The tyre gives a mower's driven wheel its grip on wet grass and on slopes of 30 %. It sits on a glass-filled polypropylene rim, 39 mm wide, 186 mm across in the middle and 184.6 mm at both edges. The axle runs 108 mm above the ground, and the wheel arch has a radius of 118 mm. At peak the wheel turns with 6 N m, and it may carry 108 N. Expect mud, sun and frost, and 30,000 tyres a year.

At 108 mm radius, 6 N m is a thrust of 56 N, and a smooth tread would slip on wet grass long before that. The tread needs lugs that dig in.

I inject TPE straight over the rim. A grade made for polypropylene welds to it, so there is no glue and no separate fitting, and the rim's crown locks the tyre sideways as well. The body is 7 to 7.6 mm thick.

Two rows of 24 lugs stand 7.5 mm high. One row is turned by half a pitch, so a fresh lug meets the ground every 14 mm and the wheel rolls more evenly than on full-width bars. The mould parts between the rows. Each lug is therefore widest there, nearly 9 mm at its foot, and tapers toward the side wall, which lets both halves pull off without slides.

CAD program (CadQuery, mm):

```python
"""Tyre, lying on its side: z is the axle, and the edge toward the mower is on z = 0. Fitted, it is turned by NOTCH_AT degrees about z, so that a lug points down, to -y."""

import cadquery as cq

WHEEL_R = 108
WHEEL_W = 39
RIM_R, TREAD_R = 93, 100.5
LUGS, LUG_W = 24, 8  # in each of two rows
NOTCH_AT = 76


def through(*wires):
    """A ruled loft whose flat sides are true planes."""
    sides = cq.Solid.makeLoft(list(wires), True).Faces()
    # only the two slanted flanks, off the lug's middle plane, are twisted
    faces = [cq.Face.makeFromWires(f.outerWire()) if abs(f.Center().y) < 0.01 else f for f in sides]
    return cq.Solid.makeSolid(cq.Shell.makeShell(faces))


half, foot = WHEEL_W / 2, TREAD_R - 1


def lug(way):
    """Widest at the tread's middle, tapering toward the sidewall."""
    inner, outer = [
        cq.Wire.makePolygon(
            [cq.Vector(x, y, z) for x, y in ((foot, -w / 2), (top, -w * 0.3), (top, w * 0.3), (foot, w / 2))],
            close=True,
        )
        for w, top, z in (
            (LUG_W + 1, WHEEL_R - 0.03, half),
            (LUG_W, WHEEL_R - 0.3, half + way * (half - 0.5)),
        )
    ]
    return through(inner, outer)


pitch, bottom = 360 / LUGS, -90 - NOTCH_AT

# The rim's outside is crowned so that the tread can't slide off.
tyre = (
    cq.Workplane("XZ")
    .polyline([
        (RIM_R - 0.7, 0),
        (RIM_R, half),
        (RIM_R - 0.7, WHEEL_W),
        (TREAD_R - 1.2, WHEEL_W),
        (TREAD_R - 0.6, WHEEL_W - 0.4),
        (TREAD_R, half),
        (TREAD_R - 0.6, 0.4),
        (TREAD_R - 1.2, 0),
    ])
    .close()
    .revolve(360, (0, 0, 0), (0, 1, 0))
)
for way, start in ((-1, bottom), (1, bottom + pitch / 2)):
    row = cq.Workplane("XY").polarArray(0, start, 360, LUGS).eachpoint(lug(way))
    tyre = tyre.union(row)

result = tyre
```
